- An upright that lifts a compass and satellite receiver clear of a drone's wiring and keeps its heading true to the frame.
- Datum: the rim of the lower socket, z up.
- Lower socket: bore 4.1 mm, from z = 0 down to -9.5, with a 1.5 mm cross hole at -6.5.
- Upper socket: bore 4.1 mm, from z = 42.9 up to 52.4, with a 1.5 mm cross hole at 49.4, parallel to the lower one.
- Spring pins of 1.5 mm go through both cross holes; adhesive fills the play.
- A knock of 30 N sideways at z = 59 must not bend it for good.
- It stands beside a compass, so it must not be magnetic.
- 1,000 a year, in dry air.

The sockets call for a 4 mm rod, so what remains to choose is the material, solid or tube, and the length.

At the lower rim the knock gives 30 N x 59 mm = 1,770 N mm. A solid 4 mm rod has a section modulus of 6.28 mm³, so it sees 282 MPa. Aluminium 6061-T6 yields at about 276 and would stay bent. 7075-T6 yields at about 500, and it isn't magnetic as a hardened steel rod would be. A tube would raise the stress further to save a gram or so.

I saw the rod from bright bar at 60.9 mm. That puts 9 mm in each socket and leaves 0.5 mm behind each end, so the sawn length never stops the pin holes from lining up. Both cross holes are drilled in one jig, 2.5 mm from the ends and 55.9 mm apart, so that they stay parallel. They lie deep in the sockets, away from the rim where bending is greatest.

CAD program (FreeCAD, mm):

```python
"""Mast rod. z = 0 is its lower end, 9 mm below the rim of the lower socket."""

import FreeCAD as App
import Part
from FreeCAD import Vector

PLATE_T = 1.6
BOTTOM_Z = 15.4
DECK_Z = BOTTOM_Z + PLATE_T
STANDOFF_L = 37
TOP_Z = DECK_Z + STANDOFF_L
ROOF_Z = TOP_Z + PLATE_T
MAST_D = 4
MAST_SOCKET = 9
FOOT_H = 14
HEAD_CONE_D = 11
HEAD_H = 11
PUCK_Z = 123
PUCK_PILOT = 0.5
CROSS_PIN_D = 1.5
CROSS_PIN_IN = 2.5
MAST_FROM = ROOF_Z + FOOT_H - MAST_SOCKET
MAST_L = PUCK_Z + PUCK_PILOT - HEAD_H + MAST_SOCKET - MAST_FROM


def cross_holes(*heights):
    """Holes along x for the mast's cross pins."""
    return [
        Part.makeCylinder(CROSS_PIN_D / 2, HEAD_CONE_D, Vector(-HEAD_CONE_D / 2, 0, z), Vector(1, 0, 0))
        for z in heights
    ]


rod = Part.makeCylinder(MAST_D / 2, MAST_L)
rod = rod.cut(cross_holes(CROSS_PIN_IN, MAST_L - CROSS_PIN_IN))

result = rod
Part.show(result)
```
